Rain must not get under the removable roof plate of a drone. Measured from the hatch's centre, the seat is a rectangular groove 2 mm deep, 68.4 x 94.4 mm along its inner edge and 75.6 x 101.6 mm along its outer edge, with corners rounded to 6.2 mm on the inner edge and 9.8 mm on the outer edge. A flat aluminium plate 2 mm thick closes it, held by four M3 screws in a rectangle of 83 x 107 mm. The plate comes off for service and must go back on without a new seal. One is needed per aircraft, 120 a year.

With screws up to 107 mm apart, a 2 mm plate bows between them if the seal pushes hard. That asks for soft closed-cell foam, which closes under little force and doesn't soak up water.

The sheet is 3 mm thick and the groove 2 mm deep, so the closed plate squeezes it by a third. The strip is 3 mm wide in a 3.6 mm groove, which leaves 0.3 mm on each side for cutting tolerance and for the foam to spread. It is cut as one closed ring, 75 x 101 mm outside, because a joint would be the first place to leak. A laser cuts it straight from sheet without a die.

CAD program (build123d, mm):

```python
"""Roof gasket."""

from build123d import *

HATCH_W = 66
HATCH_L = 92
GASKET_LAND = 1.5
GASKET_W = 3
GASKET_T = 3
CUT = Mode.SUBTRACT


def band(w, l, r, inner, outer):
    """The strip between two offsets of a rounded rectangle."""
    with BuildSketch() as sketch:
        for grow, mode in ((outer, Mode.ADD), (inner, CUT)):
            RectangleRounded(w + 2 * grow, l + 2 * grow, r + grow, mode=mode)
    return sketch.sketch


def roof_band(play=0):
    return band(HATCH_W, HATCH_L, 5, GASKET_LAND - play, GASKET_LAND + GASKET_W + play)


with BuildPart() as gasket:
    extrude(roof_band(), amount=GASKET_T)

result = gasket.part
```
